A toy sports car needs a rear wing on its tail. Children will pick the car up by it.

Positions are in mm from the floor under the rear axle (x left, y rear, z up).
- The tail offers three slots, each 1.9 wide in x and 5.1 long in y, open upward. Two start at x ±40.5, y 23.4, in pads at about z 44.5. The third starts at x 0, y 25.9, in a pad at about z 47.
- The deck between them falls to z 43 at y 38, and the tail ends at y 46. The wing should stand visibly clear of the deck.
- Nothing may reach behind y 60.
- Load: the toy's weight, 4 N, anywhere on the wing.
- It stays on for good. Indoor use; 200,000 a year.

The three slots suggest a blade on three uprights, so that no free span exceeds about 40 mm. It is one ABS moulding.

The blade is 1.6 mm thick, with its middle at z 52.5, more than 7 mm above the deck. With 4 N midway between two uprights, taken as simply supported, it sees 4 x 40.5 / 4 = 40 N mm. On a section 9.5 mm wide that is about 10 MPa, low for ABS.

The end plates reach back from their tabs, which end at y 28.5. A child who lifts the car by a plate's rear tip, at y 49, bends it there with 4 x 20.5 = 82 N mm. With the corner of its upper edge at y 27.5 only 2 mm above the pad, a plate would be 2.8 mm high and 2.1 mm thick where the tab ends. That would give about 30 MPa, where ABS should see no more than about 20 MPa, half its yield stress, under a load that keeps coming back. The corner therefore stands 4 mm above the pad. The plate is 4.4 mm high where the tab ends, and sees about 12 MPa.

The mould parts along the edge of the blade. The two end plates and the centre fin are therefore thickest there, 2.4 mm, and taper both upward and downward, so they leave both halves without a slide.

Under each upright a tab of 1.8 x 5 mm reaches 2.8 mm into its slot. That leaves 0.06 mm a side for glue, and the tabs locate the wing while it sets.

The part in CadQuery (millimetres):

```python
"""Wing."""

import cadquery as cq

WING_FEET, WING_TAB = [(40.5, 24.5), (0.0, 27.0)], (1.8, 5.0)


def whole(half):
    """A symmetric outline from its half at positive x."""
    return half + [(-x, y) for x, y in reversed(half) if x]


def upright(x, low):
    outline = [(x - 1, low), (x + 1, low), (x + 1.2, level), (x + 1, 60), (x - 1, 60), (x - 1.2, level)]
    return cq.Workplane("XZ").polyline(outline).close().extrude(-60)


def wing_tab(centre, seat):
    x, y = centre
    thick, long = WING_TAB
    return (
        cq.Workplane("XY", origin=(x, y - 1 + long / 2, seat - 2.8))
        .rect(thick, long)
        .extrude(3.3)
        .edges("|Z")
        .fillet(0.3)
    )


(x, y), fin = WING_FEET
foot, fin_foot, level = 44.6, 46.9, 52.5  # the feet stand on the pads of the rear body
blade = [(0, 33), (20, 33.5), (x + 0.3, 35), (x + 0.3, 44), (20, 43), (0, 44)]
end_plate = [(y - 1.6, foot + 1), (y - 1.6, foot), (y + 9, foot), (48, 49), (49, 53.2), (45, 54), (35, 53.8), (33, 51), (y + 3, foot + 4)]  # high where the tab ends, for a lift by the rear tip
fin_shape = [(fin[0 + 1] - 12, fin_foot + 4), (fin[1] - 12, fin_foot + 3), (fin[1] - 3, fin_foot), (40, fin_foot), (42, 50.8), (48, 55.8), (28, 55.8), (24, 52)]

side = (
    cq.Workplane("YZ", origin=(30, 0, 0))
    .polyline(end_plate)
    .close()
    .extrude(20)
    .intersect(upright(x, foot))
    .union(wing_tab((x, y), foot))
)
middle = (
    cq.Workplane("YZ")
    .polyline(fin_shape)
    .close()
    .extrude(5, both=True)
    .intersect(upright(0, fin_foot))
    .union(wing_tab(fin, fin_foot))
)

result = (
    cq.Workplane("XY", origin=(0, 0, level))
    .polyline(whole(blade))
    .close()
    .extrude(0.8, both=True)
    .union(side)
    .union(side.mirror("YZ"))
    .union(middle)
)
```
